Design the plate that carries a servo motor on a gearbox's neck. Zero is the neck's end face, and stations run toward the motor.

The neck is 52 mm round over its last 12 mm and has four M3 threads, 7 mm deep, on a 44 mm circle. The motor's face lies at 16.5 mm. It is 60 mm square, with a pilot 50 by 3 mm and four 5.8 mm holes on a 70 mm circle, 45 degrees from the M3 threads.

Between them turns a shaft clamp that sweeps 35.5 mm. Its screw lies at station 7, 10.4 mm off the axis, and a key must reach it from one side of the plate; the opening is closed afterwards by an M10 × 1 plug with a 14 mm head.

The motor weighs 1.4 kg, hangs freely and reacts 4.5 N m. The plate must keep both shafts in line. 2,000 a year, indoors.

Both sides centre on spigots: a 52 mm recess, 2 mm deep, fits over the neck, and a 50 mm recess, 3.3 mm deep, takes the motor's pilot. Boring both and the 36 mm passage on one axis keeps the shafts in line.

The plate is 6061-T6, 60 mm square with its corners turned to 79 mm, and 18.5 mm thick. It is turned, then milled.

The M3 screws go in from the motor's side before the motor covers them. Crossed slots, 6.5 mm wide, sink their heads and leave 4.5 mm of plate underneath. The heads stay outside the clamp's sweep. At 4.5 N m each screw's share is 4.5 / (4 × 22 mm) = 51 N, which friction under the clamped joint carries.

The motor's four M5 threads go right through the corners, with 2 mm of metal outside them. The 10 mm key hole enters from one side, on the clamp screw's line, with a 15 mm sink, 3 mm deep, for the plug's head.

The part in FreeCAD (millimetres):

```python
"""Adapter plate.

z runs toward the motor from the plate's gearbox-side face; the neck's end face, the brief's zero, lies at z = 2.
ELBOW_IN, MOTOR_FACE and CLAMP_AT count from a point on the axis 63.5 mm before z = 0.
"""

import math
import FreeCAD as App
import Part
from FreeCAD import Vector

BODY_ROUND = 79
ELBOW_IN = 40.5
MOTOR_FACE = 82
EDGE, BREAK = 0.5, 0.4  # lead-in chamfers, and broken outer edges
CLEAR = {2.5: 2.9, 3: 3.4, 4: 4.5, 5: 5.5}  # clearance holes
MOTOR = 60
MOTOR_PILOT = 50
MOTOR_PCD = 70
COVER_T, NECK_D, NECK_L = 13, 52, 10
ADAPTER_AT = ELBOW_IN + COVER_T + NECK_L
ADAPTER_T = MOTOR_FACE - ADAPTER_AT
NECK_SPIGOT = 2
ADAPTER_BORE = 36
ADAPTER_RECESS = 3.3
ADAPTER_PCD, ADAPTER_SEAT, ADAPTER_SLOT = 44, 6.5, 6.5  # four M3, whose heads stay outside the clamp screw's sweep
ACCESS_D, ACCESS_COLLAR, ACCESS_SINK = 10, 15, 3  # M10 x 1 plug
CLAMP_AT = 67
CLAMP_W = 11
CLAMP_SCREW_X = 10.4
Z_AXIS = Vector(0, 0, 1)


def polar(radius, degrees):
    return radius * math.cos(math.radians(degrees)), radius * math.sin(math.radians(degrees))


def circle_of(diameter, count, start=0):
    return [polar(diameter / 2, start + 360 * k / count) for k in range(count)]


def half_section(corners):
    """Points in the XZ plane of a closed list of corners, each (diameter, z) or (diameter, z, chamfer)."""
    plain = [Vector(c[0] / 2, 0, c[1]) for c in corners]
    points = []
    for k, (corner, p) in enumerate(zip(corners, plain)):
        beside = (plain[k - 1], plain[(k + 1) % len(plain)])
        points += [p + (q - p).normalize() * corner[2] for q in beside] if len(corner) > 2 else [p]
    return points


def turned(corners):
    """A round piece, its half section revolved about z."""
    points = half_section(corners)
    return Part.Face(Part.makePolygon(points + points[:1])).revolve(Vector(0, 0, 0), Z_AXIS, 360)


def slot(centres, width, z, height):
    """An upright slot along x, centred on the z axis."""
    h, r = centres / 2, width / 2
    outline = [
        Part.LineSegment(Vector(-h, -r, z), Vector(h, -r, z)),
        Part.Arc(Vector(h, -r, z), Vector(h + r, 0, z), Vector(h, r, z)),
        Part.LineSegment(Vector(h, r, z), Vector(-h, r, z)),
        Part.Arc(Vector(-h, r, z), Vector(-h - r, 0, z), Vector(-h, -r, z)),
    ]
    return Part.Face(Part.Wire([g.toShape() for g in outline])).extrude(Vector(0, 0, height))


ADAPTER_TURNED = [(NECK_D, 0, EDGE), (BODY_ROUND, 0), (BODY_ROUND, ADAPTER_T), (MOTOR_PILOT, ADAPTER_T, EDGE), (MOTOR_PILOT, ADAPTER_T - ADAPTER_RECESS),
                  (ADAPTER_BORE, ADAPTER_T - ADAPTER_RECESS), (ADAPTER_BORE, NECK_SPIGOT), (NECK_D, NECK_SPIGOT)]
ADAPTER_SCREWS = circle_of(ADAPTER_PCD, 4)
ACCESS_AT = Vector(CLAMP_SCREW_X, MOTOR / 2, CLAMP_AT + CLAMP_W / 2 - ADAPTER_AT)

plate = turned(ADAPTER_TURNED)
plate = plate.common(Part.makeBox(MOTOR, MOTOR, ADAPTER_T, Vector(-MOTOR / 2, -MOTOR / 2, 0))).removeSplitter()

# outer edges of the gearbox-side face
outer = [e for e in plate.Edges if abs(e.CenterOfMass.z) < 1e-4 and e.CenterOfMass.Length > MOTOR / 2 - 1]
plate = plate.makeChamfer(BREAK, outer)

# pockets for the screw heads
pocket = slot(ADAPTER_PCD, ADAPTER_SLOT, ADAPTER_SEAT, ADAPTER_T)
plate = plate.cut(pocket)
plate = plate.cut(pocket.rotated(Vector(0, 0, 0), Z_AXIS, 90))

for x, y in ADAPTER_SCREWS:
    plate = plate.cut(Part.makeCylinder(CLEAR[3] / 2, ADAPTER_T, Vector(x, y, 0)))
for x, y in circle_of(MOTOR_PCD, 4, 45):
    plate = plate.cut(Part.makeCylinder(5 / 2, ADAPTER_T, Vector(x, y, 0)))

# the key reaches the clamp screw here
inward = Vector(0, -1, 0)
plate = plate.cut(Part.makeCylinder(ACCESS_D / 2, MOTOR / 2 - 5, ACCESS_AT, inward))
plate = plate.cut(Part.makeCylinder(ACCESS_COLLAR / 2, ACCESS_SINK, ACCESS_AT, inward))

result = plate.removeSplitter()
Part.show(result)
```
